Please design the upright body of a mower's charging dock. It holds the charging tongue and the electronics above the ground.

Datum: floor, under the parked mower's nose; x is negative away from the mower. Stay between x -130 and 0.
- Base: two bosses, x -44, y ±36, tops at z 24, for 4.2 mm screws. A plate 92 mm wide and 11 mm high enters from the front.
- Tongue: 24 mm wide, from x -46 forward, underside z 106, screws at x -37 and -17.
- Roof: rests at z 127, screws at x -48 and -20, y ±22.
- Rear cap: two screws from below at x -82, y ±48, z 128.
- Circuit board: 40 x 76 mm, centre x -87, underside z 104, screws at y ±32.
- Rear fittings for a 3 mm wall: one of 10 mm at z 66, two of 8 mm at y ±19, z 45.
- Boundary wire: its two ends, 2.3 mm thick, run from the 8 mm fittings down to the floor and forward under the tower, at y ±8.

An overrunning mower pushes with 140 N at z 115. It stands in rain. Quantity: 20,000 a year.

A hollow PP moulding with 3 mm walls, open below, carries all of these from one tool. Its top is stepped: the rear deck at z 98 takes the board, and the front at z 127 takes the roof, with a channel for the tongue.

The push tips the tower about its rear edge at x -123. That is 140 x 115 = 16 N m, held by two screws 79 mm away, or about 100 N each. The screws sit at the bottom of deep wells, which a long driver reaches from above. Two feet at the sides have 9 mm holes for ground pegs.

The rear fittings sit in a niche about 9 mm deep, which shelters them from knocks. Their holes run across the mould's draw, and a slide from behind forms them. Ribs tie the roof's two rear screw bosses to the walls and wells, as the roof pulls on them. Two 10 mm holes in the rear deck pass the leads up to the board.

The part in build123d (millimetres):

```python
"""Dock tower."""

import math
from build123d import *

SCREWS = {2.9: (2.3, 3.3, 6.4), 3.5: (2.8, 3.9, 7.4), 4.2: (3.3, 4.6, 8.6), 5: (4, 5.5, 10.4)}
WALL = 3
DOCK_BOARD = ((-87, 0, 104), (40, 76), (0, 32))
PLATE_Z = 11
TOWER_X, TOWER_STEP, TOWER_Y, TOWER_LOW, TOWER_TOP = (-123, -2), -59, 62, 98, 127
TOWER_SCREW, CAP_POST, HEAD_SCREWS = (-44, 36, 24), (-82, 48, 128), [(-48, 22), (-20, 22)]
TOWER_FOOT, TOWER_PEG = (-127, -84, 86), (-104, 77)
TONGUE_X, TONGUE_Y, TONGUE_Z, TONGUE_SCREWS = (-46, 78), 12, (106, 124), (-37, -17)
NICHE_X, NICHE_Y, NICHE_LEAN = -114, 32, 1  # the recess in the tower's back
SOCKET_AT, LOOP_TERMINAL, LEAD_HOLE = (0, 66, 10), (19, 45, 8), (-102, 50, 10)  # y, z and diameter in the niche; x, y and diameter in the deck


def tan(degrees):
    return math.tan(math.radians(degrees))


def pairs(*points):
    """Each point, and its twin on the other side."""
    return [(x, side * y, *rest) for x, y, *rest in points for side in ((-1, 1) if y else (1,))]


def oblong(x0, x1, y0, y1, radius=0):
    return [(x0, y0, radius), (x1, y0, radius), (x1, y1, radius), (x0, y1, radius)]


def centred(length, width, radius=0, x=0, y=0):
    return oblong(x - length / 2, x + length / 2, y - width / 2, y + width / 2, radius)


def corners(points, z, inset):
    """Each corner (x, y, radius) moved inward by inset: its place, the ways in and out, and its new radius."""
    spots = [Vector(p[0], p[1], z) for p in points]
    hand = math.copysign(1, sum(a.cross(b).Z for a, b in zip(spots, spots[1:] + spots[:1])))
    for k, (spot, point) in enumerate(zip(spots, points)):
        come, go = (spot - spots[k - 1]).normalized(), (spots[(k + 1) % len(spots)] - spot).normalized()
        radius = point[2] if len(point) > 2 else 0
        if radius:
            radius = max(radius - inset * math.copysign(1, come.cross(go).Z * hand), 0.3)
        yield spot + Vector(0, 0, hand).cross(come + go) * (inset / (1 + come.dot(go))), come, go, radius


def contour(points, z=0, inset=0):
    """A closed outline of straight lines and rounded corners."""
    turns = []
    for spot, come, go, radius in corners(points, z, inset):
        half = math.acos(max(-1, min(1, come.dot(go)))) / 2
        reach = radius * math.tan(half)
        middle = spot + (go - come).normalized() * radius * (1 / math.cos(half) - 1) if reach > 1e-6 else None
        turns.append((spot - come * reach, middle, spot + go * reach))
    edges = []
    for (start, middle, end), after in zip(turns, turns[1:] + turns[:1]):
        if middle is not None:
            edges.append(Edge.make_three_point_arc(start, middle, end))
        if (after[0] - end).length > 1e-6:
            edges.append(Edge.make_line(end, after[0]))
    return Wire(edges)


def prism(points, z0, z1, inset=0):
    return Solid.extrude(Face(contour(points, z0, inset)), (0, 0, z1 - z0))


def drafted(points, z0, z1, draft=1.0, inset=0):
    """The outline at z0, narrowing by its draft toward z1."""
    return Solid.make_loft([contour(points, z0, inset), contour(points, z1, inset + abs(z1 - z0) * tan(draft))], ruled=True)


def across(points, y0=-300, y1=300, inset=0):
    """A side outline (x, z, radius), drawn out from y0 to y1."""
    return prism(points, -y1, -y0, inset).rotate(Axis.X, 90)


def along(points, x0, x1, inset=0):
    """A front outline (y, z, radius), drawn out from x0 to x1."""
    return Plane.YZ.location * prism(points, x0, x1, inset)


def under(line, inset=0, y0=-300, y1=300):
    """All that lies below a line in the side view."""
    return across([*line, (line[-1][0] + 1, -90), (line[0][0] - 1, -90)], y0, y1, inset)


def turned(points):
    """A section (r, z, radius) revolved about z."""
    return Solid.revolve(Face(contour(points)).rotate(Axis.X, 90), 360, Axis.Z)


def peg(x, y, z0, z1, d, draft=0.0):
    """A round of diameter d at z1, growing by its draft toward z0."""
    plane, height = Plane((x, y, z1), z_dir=(0, 0, z0 - z1)), abs(z1 - z0)
    return Solid.make_cone(d / 2, d / 2 + height * tan(draft), height, plane) if draft else Solid.make_cylinder(d / 2, height, plane)


def boss(x, y, root, face, screw):
    return peg(x, y, root, face, SCREWS[screw][2], 0.7)


def pilot(x, y, face, end, screw):
    """The cored hole of a boss, drafted, with a lead-in at its face."""
    r, way = SCREWS[screw][0] / 2 + 0.05, math.copysign(1, end - face)
    return Pos(x, y) * turned([(0, face - way), (r + 0.4, face - way), (r + 0.4, face), (r, face + way * 0.6), (r - abs(end - face) * tan(0.65), end), (0, end)])


def clear(x, y, z0, z1, screw):
    return peg(x, y, z0, z1, SCREWS[screw][1])


def web(a, b, z0, z1, t=1.8):
    """A rib from a to b, t thick at its edge z1 and drafted toward its root z0."""
    way = Vector(b[0] - a[0], b[1] - a[1])
    return Pos((a[0] + b[0]) / 2, (a[1] + b[1]) / 2) * Rot(0, 0, math.degrees(math.atan2(way.Y, way.X))) * drafted(centred(way.length, t), z1, z0, -0.6)


def one(shape):
    """The largest solid of a shape, without the offcuts."""
    solids = shape.solids()
    return max(solids, key=lambda solid: solid.volume) if len(solids) > 1 else solids[0]


def tower_form(inset):
    (x0, x1), (sx, sy, sz), (px, py, pz) = TOWER_X, TOWER_SCREW, CAP_POST
    top = under([(-130, TOWER_LOW), (TOWER_STEP, TOWER_LOW, 4), (TOWER_STEP + 2, TOWER_TOP, 4), (10, TOWER_TOP)], inset)
    channel = drafted(oblong(TONGUE_X[0] - 1, 20, -TONGUE_Y - 1, TONGUE_Y + 1), TONGUE_Z[0] - inset, 140, -1, -inset)
    with BuildPart() as form:
        add(drafted(oblong(-90, x1, -TOWER_Y, TOWER_Y, 6), 0, 135, 1.2, inset) & top)
        add(drafted(oblong(x0, TOWER_STEP - 8, -TOWER_Y - 6, TOWER_Y + 6, 12), 0, TOWER_LOW - inset, 3.6, inset))
        add(drafted(oblong(x0 - 0.5, x0 + 20, -45, 45, 6), 0, TOWER_LOW - 6 - inset, 1.5, inset))
        add([peg(x, y, TOWER_LOW - 5, pz - inset, 15 - 1.8 * inset, 1) for x, y in pairs((px, py))])
        add([channel, drafted(oblong(-150, NICHE_X, -NICHE_Y, NICHE_Y, 3), 0, 140, -NICHE_LEAN, -inset).fuse(prism(oblong(-150, NICHE_X, -NICHE_Y, NICHE_Y, 3), -1, 0, -inset)),
             *(peg(x, y, 140, sz + WALL - inset, 10 + 1.8 * inset, 0.7) for x, y in pairs((sx, sy)))], mode=Mode.SUBTRACT)
    return one(form.part)


def board_screws(board):
    (x, y, _), _, (dx, dy) = board
    return sorted({(x + i * dx, y + j * dy) for i in (-1, 1) for j in (-1, 1)})


def tower_notches(grow):
    """The ways in its foot for the plate and for the boundary wire."""
    return [along([(-48, -1), (-47, PLATE_Z + 0.5), (47, PLATE_Z + 0.5), (48, -1)], -12, 10, -grow), along([(-12, -1), (-11, 12, 6), (11, 12, 6), (12, -1)], -135, NICHE_X + 6, -grow)]


def niche_holes():
    y, z, d = LOOP_TERMINAL
    return [Pos(0, y, z) * Rot(0, 90, 0) * peg(0, 0, -170, NICHE_X + 6, d + 0.1) for y, z, d in (SOCKET_AT, (-y, z, d), (y, z, d))]


board_z, (x0, x1, half), (hx, hy), (sx, sy, _) = DOCK_BOARD[0][2], TOWER_FOOT, HEAD_SCREWS[0], TOWER_SCREW
with BuildPart() as tower:
    add(tower_form(0))
    add([prism(oblong(x0, x1, side * (NICHE_Y + 1), side * half, 6), 2, 6) for side in (-1, 1)])
    add(tower_form(WALL), mode=Mode.SUBTRACT)
    # Bosses for board, tongue and roof, with the ribs that take the roof's pull, and the ways for the plate and the leads
    add([boss(x, y, TOWER_LOW - 1, board_z, 2.9) for x, y in board_screws(DOCK_BOARD)])
    add([boss(x, 0, TONGUE_Z[0] - 1, TONGUE_Z[0] - 14, 4.2) for x in TONGUE_SCREWS] + [boss(x, y, TOWER_TOP - 1, TOWER_TOP - 16, 4.2) for x, y in pairs(*HEAD_SCREWS)])
    add([web((hx, side * hy), (x, side * y), TOWER_TOP - 1, TOWER_TOP - 15, 2) for side in (-1, 1) for x, y in ((TOWER_STEP + 3.5, hy), (hx + 2, TONGUE_Y + 3), ((hx + sx) / 2, (hy + sy) / 2))])
    add([*tower_notches(0), *niche_holes(), *(peg(x, y, 90, 100, d) for x, y, d in pairs(LEAD_HOLE)), *(peg(x, y, 0, 7, 9) for x, y in pairs(TOWER_PEG)),
         *(pilot(x, y, board_z, TOWER_LOW - 4, 2.9) for x, y in board_screws(DOCK_BOARD)),
         *(pilot(x, 0, TONGUE_Z[0], TONGUE_Z[0] - 12, 4.2) for x in TONGUE_SCREWS), *(pilot(x, y, TOWER_TOP, TOWER_TOP - 14, 4.2) for x, y in pairs(*HEAD_SCREWS)),
         *(clear(x, y, z - 5, z + 5, 4.2) for x, y, z in pairs(TOWER_SCREW, CAP_POST))], mode=Mode.SUBTRACT)

result = one(tower.part)
```
